Four of these carry a bench-top pressure block and keep it from sliding while someone tightens fittings on it.

- Mates with the flat underside of the block, at a corner where a circle of 23.5 mm radius is free round the fixing hole
- Fixing: M6 x 20 socket screw, head 10 x 6 mm, with a 12 x 1.6 mm washer, into a blind hole threaded 13 mm deep; at least 9 mm engaged
- The screw must never touch the bench
- A hand nut on the block's front hangs 8 mm below the underside and needs 15 mm more for fingers
- Load up to 60 N each
- Oil and water drips, 5 to 40 °C
- 2,000 a year

Grip on the bench and oil drips point to NBR rubber, and 2,000 a year justifies a simple two-part press mould, parting at the top face.

The nut and fingers need 23 mm, so the foot is 26 high. It tapers from 47 across at the block, the full free circle, to 36 at the sole; the taper also releases it from the mould.

The screw pulls on an 8 mm web at the top. With the washer drawn 0.8 into the rubber, 20 - 1.6 - 7.2 = 11.2 mm of screw enters the block, short of the thread's end. The 14 mm pocket below the web keeps the screw head 11 mm off the bench.

A solid ring round that pocket would be nearly 15 mm thick at the web. Eight tapered cells, 8 across and 16 deep, core it from above to more even walls. The block covers their openings, and the sole stays whole round its pocket.

The part in FreeCAD (millimetres):

```python
"""Foot."""

import math

import FreeCAD as App
import Part
from FreeCAD import Vector

FOOT_H, FOOT_TOP_D, FOOT_SOLE_D, FOOT_ROUND = 26, 47, 36, 2
FOOT_HOLE, FOOT_WEB, FOOT_POCKET_D = 6.5, 8, 14  # for the screw and its washer
CELLS, CELL_CIRCLE, CELL_D, CELL_DEPTH, CELL_DRAFT = 8, 30, 8, 16, 5  # cored from above


def rim(part, d, z):
    """The round edge of that diameter at that height."""
    return [e for e in part.Edges if isinstance(e.Curve, Part.Circle)
            and abs(2 * e.Curve.Radius - d) < 0.01 and abs(e.Curve.Center.z - z) < 0.01]


foot = Part.makeCone(FOOT_SOLE_D / 2, FOOT_TOP_D / 2, FOOT_H)
foot = foot.makeFillet(FOOT_ROUND, rim(foot, FOOT_SOLE_D, 0))
foot = foot.cut(Part.makeCylinder(FOOT_POCKET_D / 2, FOOT_H - FOOT_WEB))
foot = foot.cut(Part.makeCylinder(FOOT_HOLE / 2, FOOT_H))

cell_end_r = CELL_D / 2 - CELL_DEPTH * math.tan(math.radians(CELL_DRAFT))
for i in range(CELLS):
    a = 2 * math.pi * i / CELLS
    centre = Vector(CELL_CIRCLE / 2 * math.cos(a), CELL_CIRCLE / 2 * math.sin(a), FOOT_H)
    foot = foot.cut(Part.makeCone(CELL_D / 2, cell_end_r, CELL_DEPTH, centre, Vector(0, 0, -1)))

result = foot
Part.show(result)
```
